Under each of two aluminium spring beams in a prosthetic foot, a pair of strain gauges needs protection from rubbing foam and from fingers during fitting. The face is 48 mm wide, and flat for at least 13 mm either way along the beam from a point on its middle line; from that point, the gauges, 6 × 3 × 0.4 mm, lie 3 mm to one side along the beam and 8 mm either way across it, and a 0.8 mm lead runs from beside them to one edge of the beam, on the line straight across through that point. This face is stretched by up to 1,130 N on the foot at each step, so nothing may pierce it; about 12 mm is free below it, and 10 shields are needed a year.

Since the stretched face may not be drilled, the shield has to be glued, and the glue area shapes it. It is a flat lid, 24 × 40 mm and 3 mm thick, with a rim 4 mm wide all round to bond on.

The pocket inside is 16 × 32 mm and 1.6 mm deep. That clears the 0.4 mm gauges with their wires and leaves a 1.4 mm roof. A channel 3.2 mm wide and equally deep runs across the full width, so the 0.8 mm lead can leave at the edge and be potted there. The lead uses only one end of the channel; the other must be filled with the same compound, or dust and sweat reach the gauges.

ABS is enough, as the shield carries no load, and it is far less stiff than the aluminium, so it takes little of the strain that the gauges read. It prints flat on its outer face with the pocket upward, without supports.

The model, in CadQuery:

```python
"""Gauge shield. Its glued face lies on Z = 0, with the brief's point at the origin and X along the beam.
Z points away from the beam, so down in the foot; turn the shield over to print it."""

import cadquery as cq

ABOVE = (True, True, False)
SHIELD_LONG, SHIELD_WIDE, SHIELD_HIGH = 24, 40, 3
BRIDGE_WAY = 1.6

pocket = (
    cq.Workplane("XY")
    .box(SHIELD_LONG - 8, SHIELD_WIDE - 8, BRIDGE_WAY, centered=ABOVE)
    .edges("|Z")
    .fillet(2)
)
wire_way = cq.Workplane("XY").box(2 * BRIDGE_WAY, SHIELD_WIDE, BRIDGE_WAY, centered=ABOVE)

shield = (
    cq.Workplane("XY")
    .box(SHIELD_LONG, SHIELD_WIDE, SHIELD_HIGH, centered=ABOVE)
    .edges("|Z")
    .fillet(4)
    .cut(pocket)
    .cut(wire_way)
)

result = shield
```
